The ball nut under our carriage is greased from the side, and this part joins the nipple to the tube that leads inward. Datum: the nipple's axis, which runs straight out sideways, and the outer face of the side guard.

The guard is 4.5 thick there with a 12.5 hole, covered by a 1.5 plate with an 11.5 hole. It must come off without breaking the grease line. The nipple's M6 thread is 5 long, and it should seat level with the cover plate's outside. The tube's fitting has the same thread and faces inward. Above is the carriage: a groove 36.6 wide, its flat roof 7.5 over the axis, with M4 threads 9 deep at 13.5 inward, 12 to each side. A guide rail passes 12.5 below the axis. Expect up to 80 bar. We make 200 a year.

For the guard to come off alone, the port must hang from the carriage and only reach through the guard. So it is a block, 36 x 15 x 16, with a round spigot on its outer face, milled from 6061-T6 bar.

The spigot is 10 across and 7 long. It passes through guard and cover plate with room all round, and ends level with the plate. A 5 mm bore runs the whole length and is tapped M6, 7 deep, from both ends for nipple and fitting. That leaves 2 of wall round the thread in the spigot.

The block fills the groove's width with 0.3 to spare on each side. Its underside stays 5 above the rail. Two M4 screws come from below, in counterbores 10 deep, so that screws 12 long reach 7 into the carriage and their heads are sunk. It is tumbled and anodised.

CAD program (FreeCAD, mm):

```python
"""Grease port. The tube's fitting seats on z = 0, the nipple on the spigot's end; y is up."""

import FreeCAD as App
import Part
from FreeCAD import Vector

TAP_DRILL = {4: 3.3, 5: 4.2, 6: 5, 8: 6.8}
CLEARANCE = {4: 4.5, 5: 5.5, 6: 6.6, 8: 9}
COUNTERBORE = {4: 8, 6: 11, 8: 14}
LEAD_IN = 0.5
CAR_W = 193
CAR_T = 25
CAR_TOP = 150
CAR_Z = CAR_TOP - CAR_T
CHANNEL_DEPTH = 5
GREASE_Z = 122.5
GREASE_TAP = 7
PORT_T = 1.5
PORT_SCREW_X = 12
PORT_W, PORT_L, PORT_SINK = 36, 16, 10  # the port is screwed under the carriage, so that the skirt comes off alone
PORT_H = 2 * (CAR_Z + CHANNEL_DEPTH - GREASE_Z)
SPIGOT_D, SPIGOT_L = 10, 7  # brings the nipple out through skirt and flange
PORT_Y = CAR_W / 2 + PORT_T - SPIGOT_L - PORT_L  # its inner face
PORT_FIXINGS = [(s * PORT_SCREW_X, PORT_Y + PORT_L / 2) for s in (-1, 1)]

length = PORT_L + SPIGOT_L
port = Part.makeBox(PORT_W, PORT_H, PORT_L, Vector(-PORT_W / 2, -PORT_H / 2, 0))
port = port.fuse(Part.makeCylinder(SPIGOT_D / 2, length)).removeSplitter()
port = port.makeChamfer(LEAD_IN, [e for e in port.Edges if e.CenterOfMass.z > length - 0.001])

cuts = [Part.makeCylinder(TAP_DRILL[6] / 2, length)]
for z in (0, length - GREASE_TAP):
    cuts.append(Part.makeCylinder(6 / 2, GREASE_TAP, Vector(0, 0, z)))
for x, y in PORT_FIXINGS:
    seat = Vector(x, -PORT_H / 2, y - PORT_Y)
    cuts.append(Part.makeCylinder(CLEARANCE[4] / 2, PORT_H, seat, Vector(0, 1, 0)))
    cuts.append(Part.makeCylinder(COUNTERBORE[4] / 2, PORT_SINK, seat, Vector(0, 1, 0)))
for c in cuts:
    port = port.cut(c)

result = port.removeSplitter()
Part.show(result)
```
